- Holds the upper end of a welding-supply conduit on a robot's turning frame, beside the shoulder motor.
- Datum: the shoulder axis, on the frame's flat side face; sizes are to the rear and up.
- Frame: two M8 threads at (88, 29) and (66, 63). The flat reaches about 108 mm radius. Beyond 122 mm radius parts of the frame stand proud below.
- Motor: 126 mm square with 15 mm corners, centred 18 mm below the axis. It is fitted after this piece and comes straight in.
- Conduit holder: two M6 screws at (166, 127) and (198, 127). It stands on this piece's outer face, 48 mm wide there, and widens evenly to 96 mm at 32 mm out. The conduit runs 62 mm out from that face.
- A cable rises 219 mm behind the axis.
- The turn motor stands behind the cable. Its socket begins 213 mm behind the axis, 105 to 132 mm up, and reaches 18 mm out from the frame's face.
- Load: the conduit pulls with up to 200 N in any direction, through every turn of the arm.
- Hands reach in here for service.
- Quantity: 400 a year.

Both screws sit close together on one side of the motor, while the conduit pulls 130 mm away from them. The arm pries on the screws over its inner edge, some 15 mm from them and 161 mm from the conduit: 200 N x 161 / 15 is at most some 2.1 kN. Two tight M8 screws clamp with about 30 kN and hold that. I add a ring round the motor, 204 mm inside and 240 mm outside. When the conduit pulls outward, the ring's far side can press on the frame's flat, but at 18 x 8 mm it gives over 1.5 mm before it bears with the 130 N that this takes. So it doesn't relieve tight screws. It only catches the arm if they work loose, and the arm holds without it.

The ring clears the motor's lower corners by about 5 mm and lies within the 244 mm that the frame leaves free. The bracket's edge follows the motor's upper corner at 3 to 4 mm, so the motor slides in past it.

In 8 mm plate the arm is about 91 mm wide across its two M8 screws, 73 mm less their holes. The conduit runs 130 mm beyond them and 66 mm outside the plate's middle, which makes a lever of 146 mm. There 200 N x 146 mm gives some 38 MPa, well under the 235 MPa at which S235 yields. The arm ends 210 mm behind the axis, short of the cable and 3 mm short of the turn motor's socket.

The holder doesn't clear that socket with its screws where the brief has them, at 166 and 198 mm behind the axis. It widens outward, and its flank would come within 0.1 mm of the socket, so the conduit's pull would press them together. I therefore put both M6 holes 3 mm further forward than the brief, at 163 and 195 mm behind the axis. That leaves over 2 mm. The holder is screwed to this arm alone, so it moves along with the holes and takes the conduit's end with it.

Mild steel S235, laser-cut flat and drilled, is the cheapest way to this outline. The edges are ground 0.5 mm for the fitter's hands, then painted.

CAD program (build123d, mm):

```python
"""Conduit arm. x is to the rear and y up, measured from the robot's turning axis and the underside of its foot.

The shoulder axis lies at (-150, 445), and z = 0 is the face that lies on the frame.
"""

import functools
import math
from typing import NamedTuple
from build123d import *

RIGHT = (1, 0, 0)
LEFT = (-1, 0, 0)
BACK = (0, 1, 0)
UP = (0, 0, 1)
CUT = Mode.SUBTRACT


def facing(way, point=(0, 0, 0)):
    """The place at a point whose z looks that way."""
    return Plane(point, x_dir=BACK if abs(Vector(way).X) > 0.9 else RIGHT, z_dir=way).location


def grid(us, vs):
    return [(u, v) for u in us for v in vs]


def spot(way, level, u, v):
    """A point at a level on the axis of that way; u and v are the other two of x, y, z."""
    return Vector(level, u, v) if way[0] else Vector(u, level, v) if way[1] else Vector(u, v, level)


class Screws(NamedTuple):
    """A set of screws: the tapped face lies at level on the link, and the heads bear a grip further along way."""
    d: int
    length: int
    grip: float
    link: Location
    way: tuple
    level: float
    points: list

    def places(self, lift=0.0, seen_from=Location()):
        return [seen_from.inverse() * self.link * facing(self.way, spot(self.way, self.level, *p)) * Pos(0, 0, lift) for p in self.points]


CLEARANCE = {3: 3.4, 4: 4.5, 5: 5.5, 6: 6.6, 8: 9, 10: 11, 12: 13.5, 16: 17.5}
EDGE_BREAK, HAND_HOLE = 0.5, 50  # plates too large to tumble have their cut edges ground, also in holes over this size
MOUNT_HEIGHT = 1030
SHOULDER_AHEAD = 150
SHOULDER_HEIGHT = 445
FOOT = Pos(0, 0, MOUNT_HEIGHT)
DRUM_RIGHT = 15
DRUM_CENTRE = (-SHOULDER_AHEAD, SHOULDER_HEIGHT)
CONDUIT_X = 85
HOLDER_REACH = 62
HOLDER_PITCH = 32
CONDUIT_ENDS = [(29, 572), (422, 346)]  # how far to the rear and up the holders on the frame and on the base lie; the first clears the turn motor's socket by over 2
CONDUIT_ARM = [(-84, 450, 6), (-36, 450), (-22, 520, 20), (6, 552, 10), (60, 552, 6), (60, 592, 6), (-70, 592, 20), (-102, 512, 10), (-98, 494, 4), (-84, 494, 2)]
CONDUIT_RING = (204, 240)  # inner and outer diameter of the ring round the shoulder motor
CONDUIT_ARM_SCREWS = Screws(8, 20, 8, FOOT, RIGHT, DRUM_RIGHT, [(-62, 474), (-84, 508)])
HOLDER_SCREWS = [Screws(6, 20, 8, FOOT, way, CONDUIT_X + way[0] * HOLDER_REACH, grid((y - HOLDER_PITCH / 2, y + HOLDER_PITCH / 2), (z,))) for way, (y, z) in zip((LEFT, RIGHT), CONDUIT_ENDS)]


def outline(corners, place=lambda u, v: Vector(u, v)):
    """A face inside corners that are rounded by their radii."""
    turns = []
    for before, corner, after in zip(corners[-1:] + corners[:-1], corners, corners[1:] + corners[:1]):
        here, radius = place(*corner[:2]), sum(corner[2:])
        a, b = (place(*before[:2]) - here).normalized(), (place(*after[:2]) - here).normalized()
        half = math.acos(max(-1, a.dot(b))) / 2
        run = radius / math.tan(half)
        turns.append([here + a * run, here + (a + b).normalized() * (radius / math.sin(half) - radius), here + b * run] if radius else [here])
    edges = []
    for turn, following in zip(turns, turns[1:] + turns[:1]):
        edges += [Edge.make_three_point_arc(*turn)] if len(turn) > 1 else []
        edges.append(Edge.make_line(turn[-1], following[0]))
    return Face(Wire(edges))


def sketch(corners, way=UP, level=0.0):
    return outline(corners, functools.partial(spot, way, level))


def rims(face):
    """The outline of a flat, and the holes in it that a hand enters."""
    return [face.outer_wire(), *(wire for wire in face.inner_wires() if wire.length > math.pi * HAND_HOLE)]


def dressed(blank):
    """A flat piece with its rims broken on both faces."""
    with BuildPart() as piece:
        add(blank)
        underside, *_, top = piece.faces().sort_by(Axis.Z)
        chamfer([edge for face in (underside, top) for wire in rims(face) for edge in wire.edges()], EDGE_BREAK)
    return piece.part


with BuildPart() as arm:
    with BuildSketch():
        with Locations(DRUM_CENTRE):
            Circle(CONDUIT_RING[1] / 2)
            Circle(CONDUIT_RING[0] / 2, mode=CUT)
        add(sketch(CONDUIT_ARM))
        for screws in (CONDUIT_ARM_SCREWS, HOLDER_SCREWS[0]):
            with Locations(*screws.points):
                Circle(CLEARANCE[screws.d] / 2, mode=CUT)
    extrude(amount=CONDUIT_ARM_SCREWS.grip, dir=UP)

result = dressed(arm.part)
```
